A temperature sensor's wires leave a high-vacuum housing through a bought hermetic connector on a CF16 flange. Design the port for that flange.

The housing is a stainless tube, 100 mm outside with a 1.5 mm wall; its axis is the datum, and your port points straight out from it. A hole will be milled in the tube to suit you. Inside, a cold shield has an outer radius of 45.5 mm and must not be touched.

The mating flange is standard: 34 mm across, six 4.4 mm holes on 27 mm, a copper gasket in a 21.4 mm recess, and a knife edge of 18.3 mm. M4 × 16 screws come from outside. The connector's solder cups reach 4.5 mm past the inner face of its flange, within a 6 mm circle.

The port and its joint to the housing must be leak-tight at 10⁻⁸ mbar. Make 300 a year.

Flange and pipe are one piece of 304L turned from bar, which saves a weld. The knife edge is cut last so that nothing dents it.

The flange follows CF16: 34 mm across, 7.5 mm thick, recess and knife to the standard. Its six holes are tapped M4 right through. Only 3.5 mm lies between its back and the housing, too little for nuts and the ends of their screws.

Behind it a pipe, 19 mm outside and 16 mm inside, runs 6 mm further. Its 1.5 mm wall equals the housing's, so both edges melt evenly in the weld. The bore leaves 5 mm round the connector's solder cups.

The sealing face stands 61 mm from the housing's axis, and the pipe ends at 47.5 mm. That is level with the housing's inner wall at the pipe's sides, so the weld can be laid from inside without a trapped pocket, and it leaves 2 mm to the shield.

The model, in CadQuery:

```python
"""Sensor stub."""

from math import radians, tan
import cadquery as cq

CF16 = dict(d=34, t=7.5, n=6, circle=27, wall=21.4, tip=18.3)
KNIFE_DROP = 0.65
KNIFE_FLOOR = 1.2
KNIFE_ANGLE = 20
STUB_D, STUB_BORE, STUB_R = 19, 16, 47.5  # STUB_R: from the housing's axis to the stub's inner end
SENSOR_R = 61


def knife_flank(cf):
    wall, tip = cf["wall"] / 2, cf["tip"] / 2
    return (wall, -KNIFE_DROP - (wall - tip) * tan(radians(KNIFE_ANGLE))), (tip, -KNIFE_DROP)


def conflat(cf):
    """A CF flange with its sealing face at z = 0."""
    recess = (
        cq.Workplane("XZ")
        .polyline([(0, 0), (cf["wall"] / 2, 0), *knife_flank(cf), (cf["tip"] / 2, -KNIFE_FLOOR), (0, -KNIFE_FLOOR)])
        .close()
        .revolve(360, (0, 0, 0), (0, 1, 0))
    )
    return (
        cq.Workplane("XY")
        .circle(cf["d"] / 2)
        .extrude(-cf["t"])
        .edges("%CIRCLE")
        .chamfer(0.3)
        .cut(recess)
    )


stub = (
    cq.Workplane("XY", origin=(0, 0, STUB_R - SENSOR_R))
    .circle(STUB_D / 2)
    .extrude(SENSOR_R - STUB_R - CF16["t"])
)
bore = (
    cq.Workplane("XY", origin=(0, 0, STUB_R - SENSOR_R))
    .circle(STUB_BORE / 2)
    .extrude(SENSOR_R - STUB_R)
)
sensor_screws = (
    cq.Workplane("XY")
    .polarArray(CF16["circle"] / 2, 0, 360, CF16["n"])
    .circle(4 / 2)
    .extrude(-CF16["t"])
)

result = conflat(CF16).union(stub).cut(bore).cut(sensor_screws)
```
